The right outer wing of our drone comes off for transport. This rib closes its inner end and meets a matching rib on the aircraft. Measure x aft from the leading edge, z up from the chord line and y outboard from the joint face.

- The wing is 342 mm long and 44 mm thick here, with 8.4 mm of camber at 40% of its length and a 3 mm trailing edge. Its foam starts at y = 14.
- Spars of 12 and 10 mm pass through at x = 72 and 207, z = 0.
- A connector sits at x = 139, z = 7. Its flange, 69.3 x 12.5 x 1 mm, has its back at y = 4.2. Its body is 55 x 10.6 mm, and two 2.2 mm tapping screws sit 63.5 mm apart.
- The matching rib has a slot 14.4 mm wide at x = 257, from z = -3.9 to 0.4. An M3 thumb screw rises through it at y = -9 and holds the wing on.

The spars carry the lift, 59 N at most. Dew collects inside. 500 a year.

The rib guides two spars, holds a connector and locks the wing, all in 14 mm of depth. Moulding makes that in one shot, and glass-filled nylon keeps the locking tongue stiff.

It is a shallow tray: a 2.2 mm web on the joint face and a rim about 1.8 mm thick that follows the wing's outline to the foam. Walls have 0.8° of draft, and four low stays stiffen the web.

- **Spars.** Bores of 12.1 and 10.1 mm run on through 5 mm bosses, which lengthen the glued seat.
- **Connector.** Its flange lies in a recess 4.2 mm deep, so the screw heads stay below the joint face. Two bosses have 1.8 mm pilots, 6.3 mm deep.
- **Lock.** A tongue 14 mm wide, 14 mm long and 4 mm thick enters the matching slot. It narrows toward its tip, and has a 3.4 mm hole at y = -9.
- **Water.** A 3 mm drain is drilled at x = 72, y = 7, through the lower wall only. The aircraft stands with the chord line level, and this is then the lowest part of the rim. A hole in the trailing end would lie 12 mm higher and leave the dew inside, and one through the upper wall would let rain in. The stays end 6 mm short of the foam, so water runs past them to the drain.

The model, in FreeCAD:

```python
"""Right joint rib. Here x = 0 lies 62 mm aft of the leading edge, and the chord line at z = 430; y is as in the brief."""

import FreeCAD as App
import Part
from FreeCAD import Vector
import math

SIDES = (-1, 1)  # the connector's two screws, ahead of its middle and behind it
PLAY, EASE = 0.1, 0.3  # bond line and sliding play on diameters; room where a moulding or a raw tube has to slip in
DRAFT = 0.8  # of the injection mouldings
SLOPE = math.tan(math.radians(DRAFT))
WING_LE, WING_TE, WING_Z, WING_T = -62, 280, 430, 44
CAMBER, BLUNT = 0.19, 3  # camber as a share of the thickness; thickness of every trailing edge
JOINT_Y = 389
OUTER_Y = 403
SPARS = [(10, 12, 550), (145, 10, 450)]  # x, diameter, length
RIB_WEB, RIB_WALL, RIB_BOSS = 2.2, 1.8, 5
RIB_DEPTH = OUTER_Y - JOINT_Y
RIB_STAYS, RIB_DRAIN = (-25, 30, 126, 172), (3, 10)  # the drain's diameter and x, where the rim is lowest
PLUG_X = 77
PLUG_Z = 437
PLUG = (55, 14, 10.6)
PLUG_SCREW = 31.75
PLUG_FLANGE, PLUG_SEAT, PLUG_BOSS = (69.3, 1, 12.5), 4.2, 10.5  # depths under the rib's face
LOCK_X, LOCK_Y = 195, 9
TONGUE_W, TONGUE_L, TONGUE_Z = 14, 14, (426.2, 430.2)
CLEAR = {2: 2.4, 2.5: 2.9, 3: 3.4, 4: 4.5}
PILOT = 1.8


def peg(d, a, b):
    """A cylinder from a to b."""
    way = Vector(*b) - Vector(*a)
    return Part.makeCylinder(d / 2, way.Length, Vector(*a), way)


def drafted(x0, x1, z0, z1, y0, y1):
    """A bar along y that narrows from y0 to y1."""
    e = abs(y1 - y0) * SLOPE
    wires = []
    for y, k in ((y0, 0), (y1, e)):
        corners = [
            Vector(x0 + k, y, z0 + k),
            Vector(x1 - k, y, z0 + k),
            Vector(x1 - k, y, z1 - k),
            Vector(x0 + k, y, z1 - k),
        ]
        wires.append(Part.makePolygon(corners + corners[:1]))
    return Part.makeLoft(wires, True, True)


def foil(y, share=1.0, inset=0.0):
    """A four-digit aerofoil with a blunt trailing edge; share cuts it short, inset moves its outline inward."""
    chord, camber = WING_TE - WING_LE, CAMBER * WING_T

    def spot(u):
        s = share * (1 - math.cos(u * math.pi / 2))
        half = 5 * WING_T * (0.2969 * math.sqrt(s) - 0.126 * s - 0.3516 * s ** 2 + 0.2843 * s ** 3 - 0.1036 * s ** 4) + BLUNT / 2 * s
        mean = camber * (1 - ((s - 0.4) / (0.4 if s < 0.4 else 0.6)) ** 2)
        return complex(s * chord, mean + math.copysign(half, u))

    points = []
    for k in range(-10, 11):
        way = spot(k / 10 + 0.001) - spot(k / 10 - 0.001) if abs(k) < 10 else k
        p = spot(k / 10) - 1j * inset * way / abs(way) - inset * (abs(k) == 10)
        points.append(Vector(WING_LE + p.real, y, WING_Z + p.imag))
    curve = Part.BSplineCurve()
    curve.interpolate(Points=points, Parameters=[float(k) for k in range(21)])
    return Part.Wire([curve.toShape(), Part.LineSegment(points[-1], points[0]).toShape()])


def rib_loft(y0, inset0, y1, inset1, end):
    share = (end - WING_LE) / (WING_TE - WING_LE)
    return Part.makeLoft([foil(y0, share, inset0), foil(y1, share, inset1)], True, True)


def plug_recess(wall=0.0):
    """The connector's flange and screw heads lie sunk in the rib's face, where a driver reaches them."""
    x, z = (size / 2 + EASE + wall for size in PLUG_FLANGE[::2])
    return drafted(PLUG_X - x, PLUG_X + x, PLUG_Z - z, PLUG_Z + z, 0, PLUG_SEAT + wall)


def rib_outside():
    outside = rib_loft(0, RIB_DEPTH * SLOPE, RIB_DEPTH, 0, WING_TE).cut(plug_recess())
    tongue = drafted(LOCK_X - TONGUE_W / 2, LOCK_X + TONGUE_W / 2, *TONGUE_Z, 0, -TONGUE_L)
    return outside.fuse(tongue).removeSplitter()


def rib_hollow():
    boss = RIB_WEB + RIB_BOSS
    hollow = rib_loft(RIB_WEB, RIB_WALL + (RIB_DEPTH - RIB_WEB) * SLOPE, RIB_DEPTH, RIB_WALL, WING_TE - 6)
    for x in RIB_STAYS:
        hollow = hollow.cut(drafted(x - 0.75, x + 0.75, WING_Z - WING_T, WING_Z + WING_T, 0, RIB_DEPTH - 6))
    for x, d, _ in SPARS:
        hollow = hollow.cut(peg(d + PLAY + 3, (x, 0, WING_Z), (x, boss, WING_Z)))
    hollow = hollow.cut(plug_recess(RIB_WALL))
    for s in SIDES:
        x = PLUG_X + s * PLUG_SCREW
        hollow = hollow.cut(peg(5.5, (x, 0, PLUG_Z), (x, PLUG_BOSS, PLUG_Z)))

    openings = [peg(d + PLAY, (x, 0, WING_Z), (x, boss, WING_Z)) for x, d, _ in SPARS]
    for s in SIDES:
        x = PLUG_X + s * PLUG_SCREW
        openings.append(peg(PILOT, (x, PLUG_SEAT, PLUG_Z), (x, PLUG_BOSS, PLUG_Z)))
    x, z = PLUG[0] / 2 + 0.2, PLUG[2] / 2 + 0.2
    openings.append(Part.makeBox(2 * x, RIB_WALL, 2 * z, Vector(PLUG_X - x, PLUG_SEAT, PLUG_Z - z)))
    return hollow.multiFuse(openings).removeSplitter()


def rib_holes():
    """Drilled upward: diameter, x, y, from, to. The hole for the thumb screw in the tongue,
    and a drain through the lower wall, which ends short of the front spar's boss."""
    return [
        (CLEAR[3], LOCK_X, -LOCK_Y, TONGUE_Z[0] - 1, TONGUE_Z[1] + 1),
        (*RIB_DRAIN, RIB_DEPTH / 2, WING_Z - 17, WING_Z - 12),
    ]


def rib():
    part = rib_outside().cut(rib_hollow())
    for d, x, y, z0, z1 in rib_holes():
        part = part.cut(peg(d, (x, y, z0), (x, y, z1)))
    return part.removeSplitter()


result = rib()
Part.show(result)
```
